This shaft carries torque from the last gear of a small gearbox to a track sprocket outside the hull. From its inner end, a greased plastic seat with a blind end supports it up to 2.4 mm, and an open saddle in the hull's wall from 18.0 to 22.2 mm; both are 2.1 mm wide. The gear's hub spans 3.1 to 11.9 mm and the sprocket's bore 25.5 to 37.5 mm, each with a 1.95 mm hole. The gear must not creep outward, and the gearbox wall, which is drafted, begins at 12.9 mm at the shaft's height. It turns at up to 320 rpm with 20 N mm, 90 N mm at stall. A knock puts 30 N across the sprocket's middle, 32.7 mm from the inner end. 100,000 a year.

The knock decides the steel. It acts 12.6 mm outside the saddle's middle: 30 x 12.6 = 378 N mm, on a section modulus of 0.785 mm³ for 2 mm, is 480 MPa. The stalled torque adds only 57 MPa of shear. Soft wire would bend, so I take 23MnB4, which can be headed soft and then hardened and tempered. The gear needs a stop. A clip would need a groove, which weakens the shaft, and turning a collar from 4 mm bar wastes most of the metal. At 100,000 a year, upsetting a collar 4 mm across and 0.8 mm thick from the wire is cheaper. It begins 11.9 mm from the inner end and clears the gearbox wall by 0.2 mm. The shaft is 37.5 mm long, with 0.2 mm chamfers to lead it into both hubs. Knurls under gear and sprocket carry the torque, and nickel plating keeps off rust.

The part in OpenSCAD (millimetres):

```openscad
// Drive shaft. Hardened, and knurled under the output gear and under the sprocket.

$fn = 96;

GEAR_X = 15;
OUTPUT_HUB = [-5.1, 3.7];
// on the drive shaft; the output gear is pressed up to it
COLLAR_D = 4;
COLLAR_T = 0.8;
SHAFT_D = 2;
SHAFT_IN = 6.8;
SHAFT_L = 37.5;
ROD_CHAMFER = 0.2;

// The drive shaft's radius along its length.
module shaft_profile() {
    r = SHAFT_D / 2;
    rim = COLLAR_D / 2;
    collar = GEAR_X + OUTPUT_HUB[1] - SHAFT_IN;
    polygon([
        [0, 0], [r - ROD_CHAMFER, 0], [r, ROD_CHAMFER],
        [r, collar], [rim, collar], [rim, collar + COLLAR_T], [r, collar + COLLAR_T],
        [r, SHAFT_L - ROD_CHAMFER], [r - ROD_CHAMFER, SHAFT_L], [0, SHAFT_L]
    ]);
}

rotate_extrude() shaft_profile();
```
